Each arm of a cargo drone ends in a position light. Its clear cover also closes the arm against rain. Distances run outward from the end face of the arm's mount.

1. The mount is 57 mm outside, with a bore of 50.1 mm. A 4 mm slit runs along its whole length into the bore; on four of the eight arms it faces up.
2. A light board, 49.5 mm across, lies in the bore against the end of the arm's tube, which is 50 by 42 mm, with its face at −13.4 mm.
3. A foam ring, 49.5 by 40.5 mm and 4 mm thick, lies on the board. The cover must squeeze it by about a third.
4. Two M3 screws come in through the mount from opposite sides, at −6 mm. Their tips stop 23.1 mm from the axis and must hold the cover without letting water in.
5. Light must leave forward and to all sides.
6. It must withstand knocks in handling and transport.

400 covers a year are needed.

Clear, closed and tough points to polycarbonate, and 400 a year justify a simple mould that parts under the flange. All round walls taper so that the cup releases.

A spigot of 49.4 to 49.65 mm enters the bore freely and ends at −10.7 mm, which presses the foam from 4 to 2.7 mm. The 56 mm flange, 2 mm thick, stops it on the mount's face. Ahead of that, the cup stands out and shows light on every side; twelve ribs run along its outside and a shallow disc crowns its front.

The foam seals the cover to the board, but this alone does not close the arm. Rain comes in through the mount's slit, behind the flange, and would creep between the board and the tube's end if they met dry. So that end gets a 1 mm bead of neutral-cure silicone all round before the board is pressed home. It is of the alkoxy kind, which harms neither copper nor polycarbonate. The squeezed foam holds the board on the bead while it cures, and a new board needs a new bead.

Holes for the screws would break through a plain spigot wall. Two bosses inside thicken it, so the 3.1 mm holes, drilled after moulding, end blind 22.8 mm from the axis. That is 0.3 mm beyond the screw tips, with about 1.6 mm of plastic behind their middle.

The part in build123d (millimetres):

```python
"""Lens."""

from build123d import *

TUBE_D = 50
DOG_HOLE = {3: 3.1, 4: 4.1}  # for the tip of a locating screw
MOUNT_X1 = 63
LENS_DOG_X = 57
LENS_D, LENS_FLANGE, LENS_H, LENS_SPIGOT, LENS_BORE, LENS_WALL, LENS_RIBS = 56, 2, 15, 10.7, 46, 2.5, 12
LENS_BOSS_R = 24
LENS_HOLE = 2.2


def holes(plane, points, d, depth):
    """Holes that start on a plane and run against its normal."""
    with Locations(plane), Locations(*points):
        Cylinder(d / 2, depth, align=(Align.CENTER, Align.CENTER, Align.MAX), mode=Mode.SUBTRACT)


def spin(outside, inside=(), axis=Axis.Z, mode=Mode.ADD):
    """Revolves an outer and an inner contour, both given from the low end to the high one."""
    loop = [*outside, *(reversed(inside) if inside else [(0, outside[-1][1]), (0, outside[0][1])])]
    points = [(z, 0, d / 2) if axis == Axis.X else (d / 2, 0, z) for d, z in dict.fromkeys(loop)]
    revolve(Face(Wire.make_polygon(points)), axis, mode=mode)


def flank(y, side=1):
    """An upright plane at y that looks toward +y or -y; its points are (x, -z) or (x, z) in turn."""
    return Plane((0, y, 0), (1, 0, 0), (0, side, 0))


def side_holes(y, side, points, d, depth):
    """Holes at (x, z) that enter at y from the +y or -y side."""
    holes(flank(y, side), [(x, -side * z) for x, z in points], d, depth)


LENS_DOG_Z = LENS_DOG_X - MOUNT_X1


def lens_room():
    """The hollow, with two bosses that keep the screw holes blind."""
    with BuildPart(mode=Mode.PRIVATE) as room:
        spin([(LENS_BORE, -LENS_SPIGOT), (LENS_BORE - 1.2, LENS_H - LENS_WALL)])
        fillet(room.edges().sort_by(Axis.Z)[-1], 3.5)
        with Locations(*[(0, s * LENS_BOSS_R, -LENS_SPIGOT) for s in (1, -1)]):
            Cone(2.8, 3.1, LENS_SPIGOT + LENS_H, align=(Align.CENTER, Align.CENTER, Align.MIN), mode=Mode.SUBTRACT)
    return room.part


def lens_blank():
    """The lens as moulded."""
    room = lens_room()
    cup_d = LENS_BORE + 2 * LENS_WALL - 0.6
    with BuildPart() as rib:
        spin([(8.4, LENS_FLANGE - 1), (7.4, LENS_H - 0.3)])
        fillet(rib.edges().sort_by(Axis.Z)[-1], 3)
    with BuildPart() as lens:
        spin([(TUBE_D - 0.6, -LENS_SPIGOT), (TUBE_D - 0.35, 0), (LENS_D, 0), (LENS_D - 0.2, LENS_FLANGE), (cup_d, LENS_FLANGE), (cup_d - 0.8, LENS_H)])
        fillet(lens.edges().sort_by(Axis.Z)[-1], 6)
        with PolarLocations(LENS_BORE / 2 - 0.2, LENS_RIBS, 180 / LENS_RIBS):
            add(rib.part)
        spin([(26, LENS_H - 1), (20, LENS_H + 1), (10, LENS_H + 1.6)])
        add(room, mode=Mode.SUBTRACT)
    return lens.part


# Closes the arm together with its foam ring and a bead of silicone between light board and tube
blank = lens_blank()
with BuildPart() as lens:
    add(blank)
    for side in (1, -1):
        side_holes(side * TUBE_D / 2, side, [(0, LENS_DOG_Z)], DOG_HOLE[3], LENS_HOLE)

result = lens.part
```
